On a force-feedback glove a taut strip runs along the back of the index finger, and something must keep it from cutting into the first bone, under a thin stretch cover. From the knuckle's centre, x toward the fingertip, the next joint lies at 45 mm; the finger is round, with a radius of 9.4 mm tapering to 9.2, and the inside of the cover lies 11.5 mm above its axis from x = 37 mm forward, and rises behind that to 12.3 mm over the knuckle. With both joints bent the strip pushes down by up to about 65 N near each end, the finger also swings 22° sideways at the knuckle, and a cable runs along its flank up to 4.4 mm above the axis. It lies against sweaty skin, and 50 are needed a year.

The push has to spread over as much of the finger's back as the joints allow. I make part of a tube that runs from 0.5 mm past the knuckle to 0.5 mm short of the next joint, and wraps 100° round the top. Within its rounded edges that gives about 13 x 43 mm of bearing, so 130 N comes to some 0.23 MPa on average. Its edges end 6 mm above the axis, clear of the cable.

Inside it follows the finger's taper; outside it keeps a radius of 11.5 mm, which meets the cover at the front and leaves some 0.7 mm under it at the heel, where the strip presses the knit down. This makes it 2.1 to 2.3 mm thick and stiff enough to share the load along its length. The heel narrows to 8 mm at 45°, so that its corners do not dig into the hand when the finger spreads.

PA12 is printed, then tumbled smooth for the skin. All its edges are rounded to 0.7 mm, after the heel is cut. The two long edges and the heel's 45° cuts press on the skin as much as the ends do; left sharp, the cuts would meet it with a corner of down to 57°, and tumbling alone does not round them that far.

The part in CadQuery (millimetres):

```python
"""Index first saddle. Its heel is pointed, so that the finger spreads."""

import cadquery as cq

INDEX_FIRST = 45
ROOT_R = 9.4
MIDDLE_R = 9.2
COVER_T = 0.5
AT_GUIDE = (12.4, 12)
FINGER_SADDLE_ANGLE = 50
SADDLE_BACK = 0.5
SADDLE_EDGE_R = 0.7
SADDLE_HEEL_W = 8


def finger_saddle(inside, outside):
    """Part of a tube round a bone, its edges still sharp; inside and outside are lists of x and radius."""
    return (
        cq.Workplane("XZ")
        .polyline(inside + outside[::-1])
        .close()
        .revolve(FINGER_SADDLE_ANGLE, (0, 0, 0), (1, 0, 0))
        .mirror("XZ", union=True)
    )


front, top = INDEX_FIRST - SADDLE_BACK, AT_GUIDE[1] - COVER_T

# The heel's two slanting sides, at 45 degrees, meet in a tip behind the saddle
tip, end = SADDLE_BACK - SADDLE_HEEL_W / 2, front + 1
heel = (
    cq.Workplane("XY")
    .polyline([(tip, 0), (end, tip - end), (end, end - tip)])
    .close()
    .extrude(top + 1)
)

saddle = (
    finger_saddle([(SADDLE_BACK, ROOT_R), (front, MIDDLE_R)], [(SADDLE_BACK, top), (front, top)])
    .intersect(heel)
    .edges()
    .fillet(SADDLE_EDGE_R)  # after the cuts, so that no sharp edge is left on the skin
)

result = saddle
```
